Two brushes of a pool robot share one steel pin, 6 mm across and 30 long, in the middle of the machine. The pin lies in a half-round groove in the front of an upright web, 10 mm wide. Design what holds it there from the front, so that the brushes can come out forwards.

Distances are from the pin's axis. The web's pilot holes for two 2.9 x 9.5 screws are 18 below and 16 above it, and run through the web's front wall, about 6 thick, into the hollow behind. The brushes' bearing flanges turn 5.4 to each side of the centre plane, and the fins beyond them sweep a radius of 45. The robot's nose begins 44 above the axis.

If a brush jams, its motor can push with 1 N m on that radius, so 22 N, and both brushes may jam at once. The part sits in plain view, in sun and chlorinated water. 30,000 a year.

Both brushes jammed push with 44 N, which two small screws carry easily. The real task is to hold the pin without play. The cover's back stops 0.2 ahead of the pin's axis, so its own half groove touches the pin before the back touches the web, and the screws clamp the pin.

It is 10 wide, which leaves 0.4 to the turning flanges on each side. Seen from the side, its front is an arc of radius 27 about the pin, well inside the fins, and it runs up to 41 above the axis, 3 short of the nose.

The screw heads seat 3.3 from the back at the bottom of deep holes, so 6 mm of thread reach into the web. Two pockets from behind leave side walls of 2.5 and avoid sink marks on the front. It is injection moulded in ASA for the sun, drawn to the front and parted at its back.

The model, in CadQuery:

```python
"""Brush cover. The pin's axis runs along x at y = -46, z = 44; the front is toward -y, and z points up."""

import math
import cadquery as cq

THIN = 2.5
DRAFT = 0.7
SMALL = 2.9  # thread-forming screws
CLEAR = {SMALL: 3.3}
BRUSH_Y, BRUSH_Z = -46, 44
SUPPORT_HALF = 5
SUPPORT_R = 27
SUPPORT_SCREWS = (26, 60)
SUPPORT_TOP = 84
COVER_SEAT = 3.3
BRUSH_PIN = 6


def tan(angle):
    return math.tan(math.radians(angle))


SPLIT_Y = BRUSH_Y - 0.2  # the cover's back; its screws draw it onto the pin


def support_outline():
    """The brush cover as seen from the side."""
    front = BRUSH_Y - SUPPORT_R
    return (
        cq.Workplane("YZ")
        .moveTo(SPLIT_Y, BRUSH_Z - SUPPORT_R)
        .threePointArc((front, BRUSH_Z), (BRUSH_Y - 14, BRUSH_Z + 23))
        .lineTo(BRUSH_Y - 13, SUPPORT_TOP)
        .lineTo(SPLIT_Y, SUPPORT_TOP + 1)
        .close()
    )


def panel(z0, z1, half):
    """A drafted block from the cover's back toward the front, narrower toward the front."""
    return (
        cq.Workplane("XZ", origin=(0, SPLIT_Y, 0))
        .center(0, (z0 + z1) / 2)
        .rect(2 * half, z1 - z0)
        .extrude(30, taper=DRAFT)
    )


(low, high), seat = SUPPORT_SCREWS, SPLIT_Y - COVER_SEAT
body = support_outline().extrude(SUPPORT_HALF, both=True)
cover = body.intersect(panel(0, 120, SUPPORT_HALF))

inside = body.translate((0, 3.5, 0))
for z0, z1 in ((low + 5, high - 5), (high + 5, SUPPORT_TOP - 2)):
    cover = cover.cut(panel(z0, z1, SUPPORT_HALF - THIN).intersect(inside))

pin = cq.Workplane("YZ").center(BRUSH_Y, BRUSH_Z).circle(BRUSH_PIN / 2).extrude(10, both=True)
cover = cover.cut(pin)

end = SPLIT_Y - 30
for z in SUPPORT_SCREWS:
    screw = (
        cq.Workplane("XY", origin=(0, 0, z))
        .polyline([
            (0, SPLIT_Y),
            (CLEAR[SMALL] / 2, SPLIT_Y),
            (CLEAR[SMALL] / 2, seat),
            (6.2 / 2, seat),
            (6.2 / 2 + (seat - end) * tan(DRAFT), end),
            (0, end),
        ])
        .close()
        .revolve(360, (0, 0, 0), (0, 1, 0))
    )
    cover = cover.cut(screw)

result = cover
```
